A child's toy robot shoots this dart from its forearm at up to 0.03 J. The muzzle's bore is 6.2 mm at its face and 5.8 mm at 26 mm inside; behind the face, the way is free for 55 mm. A trough-shaped striker, 5.4 mm across with a 3.3 mm channel along it, waits 24.3 mm inside the face, is drawn back to 25.2 mm before it is let go, and stops 17.7 mm inside the face. The dart must stay in when the arm points down, come out when struck, and be easy to pull out by hand. It may hit a face, and it must not fit in the small-parts cylinder of ISO 8124-1, 31.7 mm across and up to 57.1 mm deep. Each robot comes with one, so 100,000 are made a year.

What the cylinder can hide is at most its diagonal, √(57.1² + 31.7²) = 65.3 mm, so the dart is 66 mm long. A soft thermoplastic rubber, injection moulded, spares faces; parted along its axis, it needs no cores.

The head is 7.2 mm across, and stands 11.6 mm out of the muzzle, enough for two fingers. Its tip is well rounded, with a radius of 3.4 mm, which leaves a flat only 0.4 mm across. `outline` can't draw that: it holds a corner to 0.49 of its shorter side, here 3.6 mm, which would leave a radius of 1.8 mm round a flat 3.7 mm across, too sharp an edge for a face. So the tip is rounded on the turned solid. Behind it a neck 1.4 mm long and 6.3 mm across sticks in the 6.2 mm bore and holds the dart.

The striker needs a shoulder. A 3 mm tail, 32.6 mm long, lies in its channel, and the body steps up to 5.4 mm at 21.8 mm inside the face. The striker gathers 3.4 mm of speed before it hits, then pushes on for 4.1 mm, which carries the 1.4 mm neck clear of the bore.

The model, in build123d:

```python
"""Dart. Z from the tail. Its soft head stands out to be gripped; the short neck behind that sticks in the muzzle, and the striker drives it clear. It leaves with under 0.03 J."""

import math
from build123d import *

BARREL_BORE = (5.8, 6.2)
DART_L, DART_D, DART_TAIL, DART_HEAD = 66, 5.4, (3, 32.6), (7.2, 11.6)  # too long for the small-parts cylinder of ISO 8124-1; diameter and length of tail and head


def tan(angle):
    return math.tan(math.radians(angle))


def outline(corners, z, inset=0.0, smooth=False):
    """A closed wire at height z, moved in by inset: corners (x, y, radius), or a spline's control points."""
    points = [Vector(c[0], c[1], z) for c in corners]
    count = len(points)
    turn = math.copysign(1, sum(points[k - 1].cross(p).Z for k, p in enumerate(points)))
    ways = [(p - points[k - 1]).normalized() for k, p in enumerate(points)]
    pairs = [(ways[k], ways[(k + 1) % count]) for k in range(count)]
    points = [p + Vector(0, 0, turn).cross(a + b) * (inset / (1 + a.dot(b))) for p, (a, b) in zip(points, pairs)]
    if smooth:
        ring, half = points * 2, count // 2
        knots = [0] * 3 + list(range(half + 1)) + [half] * 3
        clamped = lambda a, b, c: [(a + b * 4 + c) / 6, (b * 2 + c) / 3]
        return Wire([Edge.make_bspline([*clamped(ring[k - 1], ring[k], ring[k + 1]), *ring[k + 1:k + half], *clamped(ring[k + half + 1], ring[k + half], ring[k + half - 1])[::-1]], knots, 3) for k in (0, half)])
    ends, edges = [], []
    for k, (corner, p, (a, b)) in enumerate(zip(corners, points, pairs)):
        if len(corner) < 3 or not corner[2]:
            ends.append((p, p))
            continue
        radius = max(corner[2] - inset * math.copysign(1, turn * a.cross(b).Z), 0.2)
        room = 0.49 * min((p - points[k - 1]).length, (points[(k + 1) % count] - p).length)
        back = min(radius * tan(a.get_angle(b) / 2), room)
        ends.append((p - a * back, p + b * back))
    for k, (start, end) in enumerate(ends):
        edges.append(Edge.make_line(ends[k - 1][1], start))
        if start is not end:
            edges.append(Edge.make_tangent_arc(start, ways[k], end))
    return Wire(edges)


def turned(profile, at=(0, 0, 0), axis=(0, 0, 1), seam=None):
    """A solid of revolution from corners (radius, height, corner radius)."""
    place = Plane(at, x_dir=seam, z_dir=axis) if seam else Plane(at, z_dir=axis)
    return place * Solid.revolve(Plane.XZ * Face(outline(profile, 0)), 360, Axis.Z)


tail, r, neck, head, seat = DART_TAIL[0] / 2, DART_D / 2, BARREL_BORE[1] / 2 + 0.06, DART_HEAD[0] / 2, DART_L - DART_HEAD[1]

dart = turned([(0, 0), (tail, 0, 1), (tail, DART_TAIL[1]), (r, DART_TAIL[1]), (r, seat - 2.4), (neck, seat - 1.4), (neck, seat), (head, seat), (head, DART_L), (0, DART_L)])
result = dart.fillet(3.4, [dart.edges().filter_by(GeomType.CIRCLE).sort_by(Axis.Z)[-1]])  # the tip, which may hit a face; an outline's corner would stop at 1.8
```
